- Ties the top three leaves of a trailer spring together when the axle drops, and keeps them in line.
- Datum: the underside of the third leaf, where one 8 mm rivet fixes the part on the leaf's centre line.
- The three leaves are 44.45 mm wide and stack 23.94 mm up from the datum. Their long edges have 3 mm radii.
- The upper two go in after riveting, and must stay free to slide lengthwise.
- Room along the leaf from the rivet: 29 mm outward, 48 mm inward.
- About 40 kg hangs on each spring, shared by two of these, with jerks on top.
- Salt spray; 40,000 a year.

The leaves go in after riveting, so this has to be an open U that closes later. That calls for soft steel: S235 strip, 25 × 3.42 mm, pierced and bent in a progressive die, then folded over the pack in a press. Folding also saves a cross bolt and spacer.

Inside it is 46.45 mm wide, which leaves 1 mm each side for sliding. The height is 24.94 mm, 1 mm above the top leaf's flat. The shoulders have a 5.5 mm inside radius and catch the leaf's rounded edges after about half a millimetre of lift. The lower bends are 3.5 mm inside, about one thickness, and clear the bottom leaf's edges.

The folded ends stop 3 mm apart, so both legs reach well over the leaf. The rivet hole is 8.2 mm, in the middle of the flat base. How far the legs spread under a hard jerk is to be tested.

The part in CadQuery (millimetres):

```python
"""Clip. As closed round the leaves; the origin is on the face that lies against the clip leaf."""

import cadquery as cq

LEAF_W = 44.45  # 1 3/4 inch, for a hanger 47 to 50 wide inside
LEAF_T = 7.938  # 5/16 inch
LEAF_PITCH = 8  # a leaf and its paint
CLIP_LEAF = 3  # they are riveted to the third leaf
CLIP_W = 25
CLIP_T = 3.42
CLIP_BEND_R = 3.5
CLIP_FOLD_R = 5.5  # the shoulders, over the main leaf
CLIP_SIDE_PLAY = 1
CLIP_TOP_PLAY = 1  # set as the legs are folded on the pack
CLIP_GAP = 3  # between the folded ends
RIVET_HOLE_D = 8.2
CLIP_INSIDE_W = LEAF_W + 2 * CLIP_SIDE_PLAY
CLIP_INSIDE_H = (CLIP_LEAF - 1) * LEAF_PITCH + LEAF_T + CLIP_TOP_PLAY

room = (
    cq.Workplane("XY")
    .box(CLIP_W, CLIP_INSIDE_W, CLIP_INSIDE_H, centered=(True, True, False))
    .edges("|X and <Z")
    .fillet(CLIP_BEND_R)
    .edges("|X and >Z")
    .fillet(CLIP_FOLD_R)
)
gap = cq.Workplane("XY").box(CLIP_W, CLIP_GAP, 4 * CLIP_T).translate((0, 0, CLIP_INSIDE_H))
rivet_hole = cq.Workplane("XY").circle(RIVET_HOLE_D / 2).extrude(-CLIP_T)

clip = (
    cq.Workplane("XY", origin=(0, 0, -CLIP_T))
    .box(
        CLIP_W,
        CLIP_INSIDE_W + 2 * CLIP_T,
        CLIP_INSIDE_H + 2 * CLIP_T,
        centered=(True, True, False),
    )
    .edges("|X and <Z")
    .fillet(CLIP_BEND_R + CLIP_T)
    .edges("|X and >Z")
    .fillet(CLIP_FOLD_R + CLIP_T)
    .cut(room)
    .cut(gap)
    .cut(rivet_hole)
)

result = clip
```
